We need 100,000 covers a year for a 10 g indoor quadcopter; each closes the top of an X-shaped circuit board and holds four motors upright and against turning (0.45 mN m at stall). From the board's top face and centre: the lower shell's hollow sides come to 8 mm at a 12.3 mm radius, and in the middle of each an upstand 11.2 mm wide, which ends at -0.35 mm, stands in a notch of the board 11.8 mm wide with its floor at 7 mm; the 4 mm motor cans stand at (±12, ±12) with front faces at 4.7 mm, 2.5 mm propeller hubs turn above them and blades sweep from 7.1 mm up; lights shine upward 10.1 mm out along each arm; and a charge socket 4.25 mm wide and 3.5 mm high runs from y = -7 to -3.1, its plug pushed in with 15 N. At each arm's tip the lower shell offers a springy loop, its inner face 3.85 mm outward of the motor axis, with an eye 3.2 mm wide whose upper edge is at 1.2 mm. A thumb may press the top with 30 N.

The motor holders decide the material. They must pass under the blades and stay light, so their walls thin to about 0.4 mm; PA6 fills that and grips well. The rest is a 0.8 mm dome, 5.7 mm high.

Each tower has four ribs on a 3.88 mm circle, which the can crushes by 0.06 mm a side. A collar stops the can at 4.7 mm. It ends at 6.8 mm, under the blades, and its 3 mm bore clears the hub. The windows lie right under the collar, so cavity and core meet there and the tool needs no slide.

A lug 2.9 mm wide at each tip reaches 4.2 mm out, 0.35 mm past the loop's face, with a ramp below to open it. Its top is at 1.05 mm, which leaves 0.15 mm of play in the eye. Two ribs stand 0.15 mm behind the socket to back it against the plug, and a lintel ties the dome together over the socket's bay.

CAD program (FreeCAD, mm):

```python
"""Canopy."""

import math
import FreeCAD as App
import Part
from FreeCAD import Vector

PITCH = 24
REACH = PITCH / math.sqrt(2)  # centre to a motor's axis
ARMS = (45, 135, 225, 315)
WALL, DRAFT = 0.8, 1
PLAY = 0.15  # between the two mouldings, more than either strays
WAIST, WAIST_R = 8, 12.3  # centre to the middle of a side, and that side's radius
POD_R, NECK_R = 3.25, 0.9
NOSE_AT, NOSE_R = 1, 2.75  # the tip of an arm, outward of its motor
BOARD_Z, BOARD_T = 10.6, 1
DECK_Z = BOARD_Z + BOARD_T
BOARD_EDGE = WAIST - WALL - 0.2  # centre to the floor of a notch
KEY_W, KEY_H = 11.2, 0.65  # upstands of the lower shell, which locate the board by its notches
MOTOR_D = 4
MOTOR_Z = 16.3
CROWN, CROWN_R, ARM_H = 5.7, 9.4, 3.8  # the dome's height and spread, and the height of the arms that it falls to
FULLNESS = 2.1  # of the sections: 2 is an ellipse
SKIRT = 0.8  # the dome and towers are built this far past the rim, then trimmed
TOWER_H, TOWER_R, TOWER_MID_R, TOWER_BORE_R = 5.7, 2.5, 2.75, 2.08
COLLAR_H, COLLAR_R, COLLAR_BORE_R = 6.8, 2.05, 1.5
CEILING = MOTOR_Z - DECK_Z  # the can is pressed home against the collar
RIB_BORE, RIB_SPAN, RIB_ANGLES, GRIP_L, RIB_LEAD = MOTOR_D - 0.12, 7, (60, 120, 240, 300), 2.8, 1.2  # ribs that the can crushes, at about 30 N
WINDOW_SPAN, OUTER_SILL, INNER_SILL = 92, 2.5, 4.15
LUG_W, LUG_H, LUG_R = 2.9, 1.05, 4.2  # it ends within the loop's wall, short of its outer face, so that the loop springs back
LUG_RAMP, LUG_LEAD = 0.3, 0.4  # the lead-in under the lug, inward and upward
LAMP_AT, LAMP_L, LAMP_W, LAMP_TIP_W = 10.1, 2.1, 1.9, 0.85
HOOD_W, HOOD_H, HOOD_FRONT, HOOD_SLOT_W, HOOD_SLOT_END = 6, 4.4, 7.6, 3.4, 5.8
BAY_H, LINTEL_W, LINTEL_L = 3.7, 11, 1.4  # the lintel ties the dome together over the socket's bay
STOP_X, STOP_T, STOP_L = 1.85, 0.6, 1.1  # two ribs behind the socket, which back it and stand on the board
LIP_H = BOARD_T - KEY_H - PLAY
CLIP_BACK = 2.5  # clip and lug are curved about an axis this far inward of the motor
SOCKET_W = 4.25
SOCKET_L = 3.9
ORIGIN, UP = Vector(0, 0, 0), Vector(0, 0, 1)


def around(shape, angles):
    """Copies of a shape, turned about z by each of the angles."""
    return [shape.rotated(ORIGIN, UP, a) for a in angles]


def at_motors(shape):
    """Copies of a shape at the four motor axes, each with x pointing outward along its arm."""
    return around(shape.translated(Vector(REACH, 0, 0)), ARMS)


def oblong(x0, x1, y0, y1):
    return [(x0, y0), (x1, y0), (x1, y1), (x0, y1)]


def sector(span, r0, r1):
    """A wedge about +x, between the distances r0 and r1."""
    slope = math.tan(math.radians(span / 2))
    return [(r0, -r0 * slope), (r1, -r1 * slope), (r1, r1 * slope), (r0, r0 * slope)]


def outline(corners, z, grow=0, corner_r=0):
    """A wire at height z around counterclockwise corners, rounded by corner_r and then moved outward by grow."""
    points = [Vector(x, y, z) for x, y in corners]
    turns = []
    for before, at, after in zip(points[-1:] + points[:-1], points, points[1:] + points[:1]):
        n1 = (at - before).cross(UP).normalize()
        n2 = (after - at).cross(UP).normalize()
        miter = (n1 + n2) * (1 / (1 + n1.dot(n2)))
        if corner_r:
            centre = at - miter * corner_r
            middle = (n1 + n2).normalize()
            turns.append([centre + n * (corner_r + grow) for n in (n1, middle, n2)])
        else:
            turns.append([at + miter * grow])
    edges = []
    for turn, after in zip(turns, turns[1:] + turns[:1]):
        if corner_r:
            edges.append(Part.Arc(*turn).toShape())
        edges.append(Part.makeLine(turn[-1], after[0]))
    return Part.Wire(edges)


def slab(corners, z0, z1, taper=0, corner_r=0, r=0):
    """A prism from z0 to z1. A positive taper narrows it on the way; r rounds the edges at z0, except those along y."""
    grow = -abs(z1 - z0) * math.tan(math.radians(taper))
    prism = Part.makeLoft([outline(corners, z0, 0, corner_r), outline(corners, z1, grow, corner_r)], True, True)
    if r:
        prism = prism.makeFillet(r, [e for e in prism.Edges if abs(e.CenterOfMass.z - z0) < 0.01 and e.BoundBox.XLength > 0.1])
    return prism


def turned(profile, span=360):
    """A profile of (radius, z) revolved about z, evenly to both sides of +x."""
    points = [Vector(r, 0, z) for r, z in profile]
    face = Part.Face(Part.makePolygon(points + points[:1]))
    return face.revolve(ORIGIN, UP, span).rotated(ORIGIN, UP, -span / 2)


def bowed(profile, span=70):
    """A profile of (distance from the motor, z) swept along the curve of clip and lug."""
    return turned([(r + CLIP_BACK, z) for r, z in profile], span).translated(Vector(-CLIP_BACK, 0, 0))


def dome_height(p, wall):
    """The crest falls towards the motors, and each side rounds off to its rim."""
    r2, centre = p.x ** 2 + p.y ** 2, WAIST + WAIST_R
    at_rim = (r2 + centre ** 2 - (WAIST_R + wall) ** 2) ** 2 / (2 * centre ** 2) - r2
    crest = ARM_H - wall + (CROWN - ARM_H) * math.exp(-(r2 / CROWN_R ** 2) ** 1.5)
    return crest * max(1 - abs((p.y ** 2 - p.x ** 2) / at_rim) ** FULLNESS, 0) ** (1 / FULLNESS)


def spline(points, start, end):
    """A smooth cubic through points that lie one unit of its parameter apart, with the given derivatives at its ends."""
    last = len(points) - 1
    ways = [start] + [Vector(0, 0, 0) for _ in points[1:-1]] + [end]
    for _ in range(40):  # each round brings the derivatives closer to continuous curvature
        for i in range(1, last):
            ways[i] = ((points[i + 1] - points[i - 1]) * 3 - ways[i - 1] - ways[i + 1]) * 0.25
    ahead = [p + w * (1 / 3) for p, w in zip(points, ways)]
    behind = [p - w * (1 / 3) for p, w in zip(points, ways)]
    poles = [points[0], ahead[0]] + [ahead[i] * 2 - behind[i + 1] for i in range(1, last)] + [behind[last], points[last]]
    curve = Part.BSplineCurve()
    curve.buildFromPolesMultsKnots(poles, [4] + [1] * (last - 1) + [4], [float(i) for i in range(last + 1)], False, 3)
    return curve.toShape()


def dome_rib(share, wall):
    """A section from the crest of the front right arm down to the front rim, that share of the way out to the motor."""
    centre, radius = WAIST + WAIST_R, WAIST_R + wall
    turn = share * (math.pi / 4 + math.asin((REACH - centre / math.sqrt(2)) / radius))
    crest = Vector(PITCH / 2 * share, PITCH / 2 * share, 0)
    rim = Vector(radius * math.sin(turn), centre - radius * math.cos(turn), 0)

    def on_dome(t):
        p = crest + (rim - crest) * t
        return p + Vector(0, 0, dome_height(p, wall))

    points = [on_dome(math.sin(math.radians(a))) for a in range(0, 91, 10)] + [rim - Vector(0, 0, SKIRT)]
    return spline(points, (on_dome(0.001) - on_dome(-0.001)) * 87, Vector(0, 0, -SKIRT))


def dome(wall=0.0):
    """The body and its four arms; with wall, the room inside."""
    flank = Part.makeLoft([Part.Wire([dome_rib(k / 12, wall)]) for k in range(13)], False, False, False, 8).Faces[0]
    flanks = around(flank, range(0, 360, 90)) + around(flank.mirror(ORIGIN, Vector(1, -1, 0)), range(0, 360, 90))
    skin = Part.makeCompound(flanks)
    skin.sewShape()
    ends, floor = [], [e for e in skin.Edges if e.CenterOfMass.z < -SKIRT + 0.01]
    for a in ARMS:
        outward = Vector(math.cos(math.radians(a)), math.sin(math.radians(a)), 0)
        arch = [e for e in skin.Edges if abs(e.CenterOfMass.dot(outward) - REACH) < 0.01]
        feet = [v.Point for e in arch for v in e.Vertexes if v.Z < 0]
        sill = Part.makeLine(feet[0], feet[1])
        floor.append(sill)
        ends.append(Part.Face(Part.Wire(Part.sortEdges(arch + [sill])[0])))
    body = Part.makeCompound(skin.Faces + ends + [Part.Face(Part.Wire(Part.sortEdges(floor)[0]))])
    body.sewShape()
    return Part.makeSolid(body.Shells[0])


def tower():
    foot, top = Vector(POD_R + 0.2, 0, -SKIRT), Vector(TOWER_R, 0, TOWER_H)
    side = Part.Arc(foot, Vector(TOWER_MID_R, 0, TOWER_H / 2), top).toShape()
    rest = Part.makePolygon([top, Vector(0, 0, TOWER_H), Vector(0, 0, -SKIRT), foot])
    cone = Part.Face(Part.Wire([side] + rest.Edges)).revolve(ORIGIN, UP, 360)
    return cone.makeFillet(0.3, [e for e in cone.Edges if e.CenterOfMass.z > TOWER_H - 0.01])


def lug():
    """The catch at an arm's tip, with its lead-in below, on the nose that carries it."""
    catch = bowed([(2.2, 0), (LUG_R - LUG_RAMP, 0), (LUG_R, LUG_LEAD), (LUG_R - 0.02, LUG_H), (2.2, LUG_H)])
    catch = catch.common(slab(oblong(0, 5, -LUG_W / 2, LUG_W / 2), 0, LUG_H, DRAFT))
    nose = Part.makeCone(NOSE_R, NOSE_R - 1, OUTER_SILL + 0.5)
    nose = nose.rotated(ORIGIN, UP, 180).translated(Vector(NOSE_AT, 0, 0))  # its seam faces the motor
    return catch.fuse(nose).removeSplitter()


def lamp_opening():
    x0, x1 = LAMP_AT - LAMP_L / 2, LAMP_AT + LAMP_L / 2
    corners = [(x0, -LAMP_W / 2), (x1, -LAMP_TIP_W / 2), (x1, LAMP_TIP_W / 2), (x0, LAMP_W / 2)]
    return slab(corners, ARM_H - 1.5, CROWN, -DRAFT, 0.4)


def canopy_skin():
    """The canopy as its cavity forms it: solid, with its windows."""
    skin = dome().fuse(at_motors(tower())).removeSplitter()
    joints = [
        e for e in skin.Edges
        if isinstance(e.Curve, Part.BSplineCurve) and e.BoundBox.ZLength > 3 and e.CenterOfMass.Length > PITCH / 2
    ]
    skin = skin.makeFillet(NECK_R, joints)
    skin = skin.cut(Part.makeBox(2 * PITCH, 2 * PITCH, SKIRT, Vector(-PITCH, -PITCH, -LIP_H - SKIRT)))
    # the rim that lies on the board; what is left between the arms becomes the lips
    skin = skin.cut(around(slab(oblong(KEY_W / 2, PITCH, KEY_W / 2, PITCH), 0, -SKIRT), range(0, 360, 90)))
    skin = skin.fuse(slab(oblong(-HOOD_W / 2, HOOD_W / 2, -HOOD_FRONT, -3), 0.5, HOOD_H, DRAFT, 0.3)).removeSplitter()

    skin = skin.fuse(at_motors(lug())).removeSplitter()
    skin = skin.cut(at_motors(slab(sector(WINDOW_SPAN, 0.8, 4), OUTER_SILL, COLLAR_H, -DRAFT, r=0.5)))
    inner_window = slab(sector(WINDOW_SPAN - 10, 0.8, 3), INNER_SILL, COLLAR_H, -DRAFT, r=0.5)
    skin = skin.cut(at_motors(inner_window.rotated(ORIGIN, UP, 180)))
    collar = turned([(0, 2), (COLLAR_R + 0.05, 2), (COLLAR_R - 0.03, COLLAR_H - 0.12), (COLLAR_R - 0.15, COLLAR_H), (0, COLLAR_H)])
    skin = skin.fuse(at_motors(collar)).removeSplitter()
    bore = turned([(0, CEILING - 0.5), (COLLAR_BORE_R, CEILING - 0.5), (COLLAR_BORE_R + 0.05, COLLAR_H + 0.5), (0, COLLAR_H + 0.5)])
    skin = skin.cut(at_motors(bore))

    skin = skin.cut(around(lamp_opening(), ARMS))
    return skin.cut(slab(oblong(-HOOD_SLOT_W / 2, HOOD_SLOT_W / 2, -WAIST - 1, -HOOD_SLOT_END), 3, CROWN, -DRAFT, WALL / 2))


def canopy_room():
    """What the core forms: the room over the board, the motor pockets with their ribs, and the socket's bay with its lintel and stops."""
    grip, back = CEILING - GRIP_L, SOCKET_L - BOARD_EDGE + PLAY
    pocket = turned([(0, -1), (TOWER_BORE_R + 0.35, -1), (TOWER_BORE_R + 0.35, 0), (TOWER_BORE_R + 0.08, 0.5), (TOWER_BORE_R, CEILING), (0, CEILING)])
    rib = turned([(RIB_BORE / 2, CEILING + 0.5), (TOWER_BORE_R + 0.15, CEILING + 0.5), (TOWER_BORE_R + 0.15, grip - RIB_LEAD), (RIB_BORE / 2, grip)], RIB_SPAN)
    pocket = pocket.cut(around(rib, RIB_ANGLES))

    room = dome(WALL).fuse(at_motors(pocket)).removeSplitter()
    room = room.fuse(slab(oblong(-SOCKET_W / 2 - 0.3, SOCKET_W / 2 + 0.3, -WAIST - 0.8, -2), -1, BAY_H, DRAFT)).removeSplitter()
    room = room.cut(slab(oblong(-LINTEL_W / 2, LINTEL_W / 2, -HOOD_SLOT_END - 0.2, LINTEL_L - HOOD_SLOT_END), BAY_H, CROWN, -DRAFT, 0.6))
    stop = slab(oblong(-STOP_T / 2, STOP_T / 2, back, back + STOP_L), 0, CROWN, -DRAFT / 2, 0.2)
    return room.cut([stop.translated(Vector(x, 0, 0)) for x in (-STOP_X, STOP_X)])


canopy = canopy_skin().cut(canopy_room()).removeSplitter()

result = canopy
Part.show(result)
```
